This cover closes the top of a robot's body round the 95 mm mast that slides up through it. Heights count from the frame's top plate, places in mm from the robot's centre with y to the rear. The mast stands at (0, 60), with a bought lip wiper, 103 mm outside and 6 mm high, to be held round it. The plate has M4 threads at (±50, -95) and (±105, 15), and a guide ring 125 mm across with screw heads up to 19 mm high surrounds the mast. The body shells end at 19 mm, where they are 332 mm wide and reach from y = -168 to 158. The lowered head comes down to 94 mm. Wiping water must stay out of the body. 100 a year.

The cover carries on the shells' outline with a 1 mm seam, rounds over and closes at 35 mm, well above the guide ring and below the head. Left open, the seam would let wiping water run in over the shells' edge. So a strip of soft self-adhesive closed-cell EPDM foam, 3 mm wide and 2 mm thick, is laid on that edge all round, where the cover squeezes it to 1 mm.

Round the mast a collar stands 3 mm above the top, so a puddle does not run to the wiper. The wiper snaps into a groove 102.4 mm across, slightly tight, under a narrower lip that keeps it in when the mast rises. The mast's hole is 96.5 mm, so only the wiper touches it.

Nine bosses reach down to the plate and carry the cover, so a hand between them does not press on the shells. With bosses on the plate's four threads alone, the rear edge would lie 143 mm behind the last pair, and as a beam of about 10,000 mm⁴ in PA12 of 1,700 MPa it would close the 1 mm seam under some 17 N (3 × 1,700 × 10,000 × 1 / 143³); the front corners, 99 mm outside their bosses, would do so under some 53 N. So five more stand at (0, 138), (±95, 120) and (±115, -115), and the plate's designer is asked for an M4 thread under each. No edge then lies more than 63 mm outside the line of its bosses, and the same sum gives some 204 N. The screws sit at the bottom of 9 mm wells; their walls are closed all the way down, but nothing seals the screw or the boss's foot, so water that stands in a well seeps out onto the plate. So each well is shut with a soft rubber plug, 9.5 mm across and 6 mm long, pressed in flush with the top.

With a 2.5 mm wall and two ribs, the cover is sintered in PA12, which makes the undercut groove without a mould, then smoothed and painted.

CAD program (CadQuery, mm):

```python
"""Shoulder cover. Heights here count from the floor under the robot: the top of the frame's top plate, TOP_TOP, is at z = 1046."""

import math
import cadquery as cq

SEAM = 1
RING_POINTS = 72
BODY_Z = 300
CORE_TOP = 1065
SHOULDER_TOP = 1081
CORE = ((530, 191, -209, 190, 3.5), (CORE_TOP, 166, -168, 158, 3.3))
SHOULDER_R = 14
MAST_Y = 60
MAST_D = 95
CLEAR = {3: 3.4, 4: 4.5, 5: 5.5, 6: 6.6, 8: 9}


def both(x, y):
    """A place and its mirror image across the robot."""
    return [(-x, y), (x, y)]


POST_L = 208
BODY_FLOOR_T, PLATE_T = 3, 4
TANK_Z = BODY_Z + BODY_FLOOR_T
SHELF_Z = TANK_Z + POST_L
SHELF_TOP = SHELF_Z + PLATE_T
LIFT_Z = SHELF_TOP + POST_L
LIFT_TOP = LIFT_Z + PLATE_T
UPRIGHT_L = 315
TOP_Z = LIFT_TOP + UPRIGHT_L
TOP_TOP = TOP_Z + PLATE_T
SHOULDER_SCREWS, SHOULDER_WALL, WIPER_D, WIPER_H = both(50, -95) + both(105, 15), 2.5, 103, 6
SHOULDER_SCREWS += [(0, 138)] + both(95, 120) + both(115, -115)  # these carry the rear edge and the front corners; the plate needs a thread M4 under each
WIPER_Z = SHOULDER_TOP + 1.5 - WIPER_H


def cylinders(d, z0, z1, places):
    return cq.Workplane("XY", origin=(0, 0, z0)).pushPoints(places).circle(d / 2).extrude(z1 - z0)


ANGLES = [(90 - 360 * k / RING_POINTS) % 360 - 180 for k in range(RING_POINTS)]  # from the front; a ring starts on the left flank


def on_section(section, angle, inside=0):
    z, half, front, rear, n = section
    s, c = math.sin(math.radians(angle)), math.cos(math.radians(angle))
    r = (abs(s) ** n + abs(c) ** n) ** (-1 / n)
    return cq.Vector((half - inside) * r * s, (front + rear) / 2 - ((rear - front) / 2 - inside) * r * c, z)


def at_height(p, q, z):
    return p + (q - p) * ((z - p.z) / (q.z - p.z))


def ring(wall, height, inside=0):
    """Points round a wall, at one height."""
    return [at_height(*(on_section(s, a, inside) for s in wall), height) for a in ANGLES]


def ring_edges(points):
    """A ring as a front and a rear half that run into each other smoothly."""
    half = RING_POINTS // 2
    at = lambda k: points[k % RING_POINTS]
    heading = lambda k: ((at(k + 1) - at(k - 1)) * 8 - (at(k + 2) - at(k - 2))) * (half / 12)
    steps = [k / half for k in range(half + 1)]
    return [
        cq.Edge.makeSpline(
            [at(k) for k in range(start, start + half + 1)],
            tangents=[heading(start), heading(start + half)],
            parameters=steps,
            scale=False,
        )
        for start in (0, half)
    ]


def shoulder(wall):
    """The core's wall, rounded over into the top."""
    radius, foot = SHOULDER_R - wall, CORE_TOP + SEAM
    turns = [math.radians(a) for a in (0, 18, 36, 54, 72)]
    rise = (SHOULDER_TOP - wall - foot + wall / 5) / math.sin(turns[-1])
    rings = [ring(CORE, foot - wall / 5 + rise * math.sin(t), wall + 1.4 * radius * (1 - math.cos(t))) for t in turns]
    return cq.Workplane(obj=cq.Solid.makeLoft([cq.Wire.assembleEdges(ring_edges(r)) for r in rings]))


mast, seat = [(0, MAST_Y)], TOP_TOP + 4

ribs = (
    cq.Workplane("XY", origin=(0, 0, SHOULDER_TOP - 10))
    .pushPoints([(0, -95), (0, 15)])
    .box(270, 2, 9, centered=(True, True, False))
)

result = (
    shoulder(0)
    .cut(shoulder(SHOULDER_WALL))  # its foot squeezes a foam strip on the shells' edge
    .union(cylinders(WIPER_D + 8, SHOULDER_TOP - 12, SHOULDER_TOP + 3, mast))
    .union(cylinders(14, TOP_TOP, SHOULDER_TOP - 1, SHOULDER_SCREWS))
    .union(ribs)
    .cut(cylinders(MAST_D + 1.5, TOP_TOP, SHOULDER_TOP + 3, mast))
    .cut(cylinders(WIPER_D - 0.6, WIPER_Z, WIPER_Z + WIPER_H, mast))
    .cut(cylinders(WIPER_D - 3, WIPER_Z, SHOULDER_TOP + 3, mast))  # a lip keeps the wiper in
    .cut(cylinders(9, seat, SHOULDER_TOP + 1, SHOULDER_SCREWS))  # wells, each shut with a rubber plug 9.5 x 6
    .cut(cylinders(CLEAR[4], TOP_TOP, seat, SHOULDER_SCREWS))
)
```
